Under the push button of a pipette, one nut fixes the volume encoder and keeps the volume wheel on. Sizes in mm, heights from the encoder's mounting face.
- Encoder: M7 x 0.75 bush up to 5, with a 6 shaft passing on upward through the nut; a press on the button pushes the encoder down with 5.5 N
- To be clamped against the encoder: a shelf 1.4 thick and, on it, the cap's hub, up to 8.2, 11.4 outside, 9.2 bore
- Wheel on the hub: 11.7 bore, web up to 8.05; turns freely, mustn't come off
- Button: comes down to 9.7
- Wheel's ribs leave a 14.4 circle free
- Tightened from above with the wheel in place
- The cap is lifted with 30 N, 31 behind the axis, and tips about the shelf's front edge, 5.5 in front; two screws help to hold it
- 12,000 a year

The encoder's thread ends 3.2 mm below the top of the hub, so an ordinary nut can't reach it from above. I make the nut a sleeve that goes down through the hub.

The sleeve is 9 mm across and 6.4 mm long under its rim. It stops 0.4 mm above the shelf, so the rim always clamps the hub first. It covers 3.2 mm of the bush's thread. If the nut held the lifted cap alone, it would take 30 x 36.5/5.5 = 200 N, or 200/(π x 6.2 x 3.2) = 3.2 MPa there.

The rim is 13.2 mm across. It bears on the hub and overlaps the wheel's bore by 0.75 mm, with 0.15 mm of room for the wheel to turn.

The pressed button's lower edge comes within 1.5 mm of the hub. The rim stays below it at 1 mm thick, and has two 1.2 mm holes for a pin spanner.

With an M7 thread in a 9 mm sleeve the wall is 1 mm. Brass C360 turns and taps cleanly at that size.

The model, in FreeCAD:

```python
"""Sleeve nut. It draws the encoder up under the chassis's shelf, and its rim keeps the wheel on; a pin spanner turns it.
z = 0 is the sleeve's lower end, 1.8 above the encoder's mounting face; SHELF_TOP and HUB_TOP count from 238.8 below that face."""

import FreeCAD as App
import Part
from FreeCAD import Vector

ENCODER_BUSH = 7
SHELF_TOP = 240.2
HUB_TOP = 247
SLEEVE_D, SLEEVE_L, SLEEVE_RIM, SLEEVE_RIM_T, SPANNER_D, SPANNER_X = 9, HUB_TOP - SHELF_TOP - 0.4, 13.2, 1, 1.2, 5.5


def rod(d, length, at=Vector(0, 0, 0)):
    return Part.makeCylinder(d / 2, length, at)


nut = rod(SLEEVE_D, SLEEVE_L).fuse(rod(SLEEVE_RIM, SLEEVE_RIM_T, Vector(0, 0, SLEEVE_L)))
nut = nut.cut(rod(ENCODER_BUSH, SLEEVE_L + SLEEVE_RIM_T))
nut = nut.cut([rod(SPANNER_D, SLEEVE_RIM_T, Vector(s * SPANNER_X, 0, SLEEVE_L)) for s in (-1, 1)])

result = nut.removeSplitter()
Part.show(result)
```
